Both battery leads of a cargo drone plug into the back of its hub, and this part is the panel there. It stands between two plates 56 mm apart and two arm blocks 300 mm apart, whose sides spread outward at 55° to the panel; each plate is slotted 20.4 × 2 mm at 89.5 mm either side of the panel's centre. From that centre, two power sockets sit at ±41 mm. Their bodies are 44 × 22 mm with 6.2 mm bevels at the plus end, which points the same way on both, and M3 screws lie 27 mm to each side of each socket. Two 16 mm panel switches sit at ±112 mm. The plugs are pushed in and pulled out by hand at every battery change, outdoors. Sixty a year.

Hand force on the plugs decides the thickness. I take 1.5 mm 5052 sheet, which also fits the 2 mm slots with play. All the openings lie in one plane, so a laser cuts the whole panel in one go.

The socket openings follow the keyed body with 0.3 mm all round, 44.6 × 22.6 mm. The bevels are cut as well, both toward the same end, so a socket cannot be turned in its opening and swap plus and minus. With its tabs at 89.5 mm on both sides, the panel still could: turned end for end, it would fit the same slots and put plus at the other end of both sockets. So the two tabs at the end that the bevels point to stand 84.5 mm from the centre, and I ask the plates' designer to move their slots in both plates from 89.5 to 84.5 mm. A turned panel then misses the slots by 5 mm, and the blocks leave it no room to slide that far. Only with both plates upside down would it still fit, so I also ask for a mark on each plate's upper face. About 16.7 mm of sheet remains above and below each opening, and 37 mm between the two.

The screw holes are 3.4 mm and the switch holes 16.2 mm. Two 20 mm tabs on each long edge hold the panel between the plates. It is 298.4 mm long, 1 mm short of the block at each end at mid-thickness, and 0.5 mm at the inner edge, where the blocks come closer.

The model, in build123d:

```python
"""Rear wall."""

import math
from build123d import *

TOP = (Align.CENTER, Align.CENTER, Align.MAX)
CLEAR = {2.5: 2.9, 3: 3.4, 4: 4.5, 5: 5.5, 6: 6.6}  # ISO 273 clearance holes


def sin(a):
    return math.sin(math.radians(a))


def cos(a):
    return math.cos(math.radians(a))


def polar(angle, r, t=0):
    """The point r along and t to the left of a direction."""
    return (r * cos(angle) - t * sin(angle), r * sin(angle) + t * cos(angle))


def both(points):
    """The points and their mirror images across the centre line."""
    return [(s * x, y) for x, y in points for s in (1, -1)]


HUB_GAP = 56
FLOOR_T = 1.5
ARM_SPREAD = 55
HINGE_R, REAR_HINGE_R = 300, 385
ARMS = {"right": (0, HINGE_R), "rear right": (ARM_SPREAD, REAR_HINGE_R), "rear left": (180 - ARM_SPREAD, REAR_HINGE_R),
        "left": (180, HINGE_R), "front left": (180 + ARM_SPREAD, HINGE_R), "front right": (360 - ARM_SPREAD, HINGE_R)}
ROOT_W = 66
REAR_WALL_T = 1.5
WALL_AT = (-76, ROOT_W / 2)
WALL_TAB = 20
WALL_KEY = 5  # the rear wall's tabs at the plus end stand this much nearer the centre, so that it fits one way only
INLET_X = 41
INLET_SIZE = (40, 18)
INLET_KEY = 5
INLET_SCREW = 27
PANEL_SWITCH_X = 112


def bores(plane, spots, d, depth, mode=Mode.SUBTRACT):
    """Round holes (or bosses) that run from a plane against its normal."""
    with Locations(*[plane.location * Pos(*p) for p in spots]):
        Cylinder(d / 2, depth, align=TOP, mode=mode)


def outline(plane, points, fillets=()):
    """A polygon sketch; fillets: (corner, radius)."""
    area = sum(a[0] * b[1] - a[1] * b[0] for a, b in zip(points, [*points[1:], points[0]]))
    with BuildSketch(plane) as sketch:
        Polygon(*(points if area > 0 else points[::-1]), align=None)
        for corner, radius in fillets:
            fillet(sketch.vertices().sort_by_distance((*corner, 0))[0], radius)
    return sketch.sketch


def wall_ends(k):
    """The wall between arm k and the next one."""
    (a, r), (b, s) = list(ARMS.values())[k], list(ARMS.values())[(k + 1) % len(ARMS)]
    return polar(a, r + WALL_AT[0], WALL_AT[1]), polar(b, s + WALL_AT[0], -WALL_AT[1])


def wall_length(k):
    return math.dist(*wall_ends(k)) - 2


def wall_tabs(k):
    x = wall_length(k) * 0.3
    return [(x - WALL_KEY * (k == 1), 0), (-x, 0)]


def wall_sketch(k):
    with BuildSketch() as wall:
        Rectangle(wall_length(k), HUB_GAP)
        with Locations(*wall_tabs(k)):
            Rectangle(WALL_TAB, HUB_GAP + 2 * FLOOR_T)
    return wall.sketch


INLET_SCREWS = both([(INLET_X + s * INLET_SCREW, 0) for s in (1, -1)])


def keyed(grow):
    """The section of the battery connector: its plus end, toward +x, is bevelled, so that it mates one way only."""
    x, y, cut = INLET_SIZE[0] / 2 + grow, INLET_SIZE[1] / 2 + grow, INLET_KEY + grow * (2 - math.sqrt(2))
    square = [(-x, y), (-x, -y)]
    return outline(Plane.XY, [*square, (x - cut, -y), (x, cut - y), (x, y - cut), (x - cut, y)], [(p, 1 + grow) for p in square])


top = Plane.XY.offset(REAR_WALL_T)
with BuildPart() as wall:
    extrude(wall_sketch(1), REAR_WALL_T)
    for place in both([(INLET_X, 0)]):
        extrude(Pos(*place) * keyed(2.3), REAR_WALL_T, mode=Mode.SUBTRACT)
    bores(top, INLET_SCREWS, CLEAR[3], REAR_WALL_T)
    bores(top, both([(PANEL_SWITCH_X, 0)]), 16.2, REAR_WALL_T)

result = wall.part
```
